Needed: a flexible, airtight link between a moving suction mouth and a fixed duct in the dock of a robot vacuum. Distances run rearward from the front face of a fixed plate.

- Moving end: a spigot 46.6 × 18.6 mm with 3.3 mm corners, from −18 to −12 mm. It moves 5 mm toward the plate at each docking and must return freely; its springs give only 2.6 N.
- Fixed end: an opening of 48.3 × 20.3 mm with 4.2 mm corners in the plate, which is 2.2 mm thick.
- Behind the plate stands the duct's flat face, with a window of 46 × 18 mm. The face leans back by 0.6°, from +3.04 mm at the window's lower edge to +3.22 mm at its upper edge. The joint to it must seal without glue.
- Suction up to 17 kPa; air with dust, hair and grit.
- Several dockings a day for years.
- 100,000 pieces a year.

The link must fold thousands of times under a weak spring, so I use silicone, which stays soft and takes little set. It is compression moulded, and the rubber is stripped off its core, which lets me have folds and lips that a stiff plastic couldn't release.

The cuff's bore is 46 × 18 mm, so it grips the larger spigot by stretching, over 5 mm. Two folds, each 2 mm high, take up 10 mm ahead of the plate. Their four flanks are 0.94 mm thick and stack to 3.8 mm, less than the 5 mm left when the mouth is pushed home.

The neck fills the plate's opening. A 1 mm flange bears on the front, and a flared lip snaps through behind. The lip's rim reaches 3.55 mm behind the datum, so the duct's leaning face presses it in by 0.54 mm at the bottom and 0.30 mm at the top. That makes the seal, and the suction presses the lip on harder.

CAD program (build123d, mm):

```python
"""Bellows. z runs rearward from the cuff's front end; the plate's front face is at z = 17."""

from math import acos, atan2, degrees, sin, tan
from build123d import *

DRAFT = 0.6
THROAT = (46, 18)
SUB = Mode.SUBTRACT


def tapered(face, z0, z1, draft=DRAFT):
    """A face of the XY plane, drawn from z0 to z1; it has its size at z0 and narrows by the draft."""
    way = 1 if z1 > z0 else -1
    solid = Solid.extrude(face.moved(Pos(0, 0, z0)), (0, 0, z1 - z0))
    if not draft:
        return solid
    sides = [f for f in solid.faces() if f.bounding_box().size.Z > 1e-4]
    return solid.draft(sides, Plane((0, 0, z0), z_dir=(0, 0, way)), draft)


class Drawn(BasePartObject):
    """A drafted extrusion of a sketch."""

    def __init__(self, sketch, z0, z1, draft=DRAFT, mode=Mode.ADD):
        super().__init__(Part([tapered(face, z0, z1, draft) for face in sketch.faces()]), mode=mode)


def outline(points, r=0):
    """A polygon's face; a point's third number, or else r, rounds that corner."""
    edges, ends = [], []
    for a, b, c in zip(points[-1:] + points[:-1], points, points[1:] + points[:1]):
        radius, corner = b[2] if len(b) > 2 else r, Vector(*b[:2])
        u, v = (Vector(*a[:2]) - corner).normalized(), (Vector(*c[:2]) - corner).normalized()
        half = acos(max(-1, min(1, u.dot(v)))) / 2
        reach = radius / tan(half)
        ends.append((corner + u * reach, corner + v * reach))
        if radius:
            edges.append(Edge.make_three_point_arc(ends[-1][0], corner + (u + v).normalized() * (radius / sin(half) - radius), ends[-1][1]))
    edges += [Edge.make_line(a[1], b[0]) for a, b in zip(ends, ends[1:] + ends[:1]) if (a[1] - b[0]).length > 1e-6]
    return facing_up(Face(Wire(edges)))


def facing_up(face):
    return face if face.normal_at().Z > 0 else -face


def oblong(size, r=None, grow=0):
    """A rectangle about the origin with round corners, or with round ends if r is left out."""
    x, y = size[0] / 2 + grow, size[1] / 2 + grow
    return outline([(-x, -y), (x, -y), (x, y), (-x, y)], min(x, y) if r is None else max(r + grow, 0))


BELLOWS_RIDGES = [(0, 0), (5, 0), (7.5, 2), (10, 0), (12.5, 2), (15, 0), (19.2, 0)]


def bellows_body(ridges, grow):
    with BuildPart() as body:
        for (z0, a), (z1, b) in zip(ridges, ridges[1:]):
            Drawn(oblong(THROAT, 3, max(a, b) + grow), *((z0, z1) if a >= b else (z1, z0)), degrees(atan2(abs(a - b), z1 - z0)))
    return body.part


ridges = BELLOWS_RIDGES
wall = 1.2
lean = 0

end, flare = ridges[-1][0], degrees(atan2(2, 1))
rim = end + 1.35
with BuildPart() as boot:
    add(bellows_body(ridges, wall))
    Drawn(oblong(THROAT, 3, wall + 1.6), end + 0.8, end, flare)
    Drawn(oblong(THROAT, 3, wall + 1.6), end + 0.8, rim, 0)
    with Locations(Location((0, 0, end - 2.2), (lean, 0, 0))):
        Drawn(oblong(THROAT, 3, 2.2), -1, 0, 0)
    add(bellows_body(ridges, 0), mode=SUB)
    Drawn(oblong(THROAT, 3), end, rim, 0, SUB)
    Drawn(oblong(THROAT, 3, 1.8), rim, rim - 0.9, flare, SUB)

result = boot.part
```
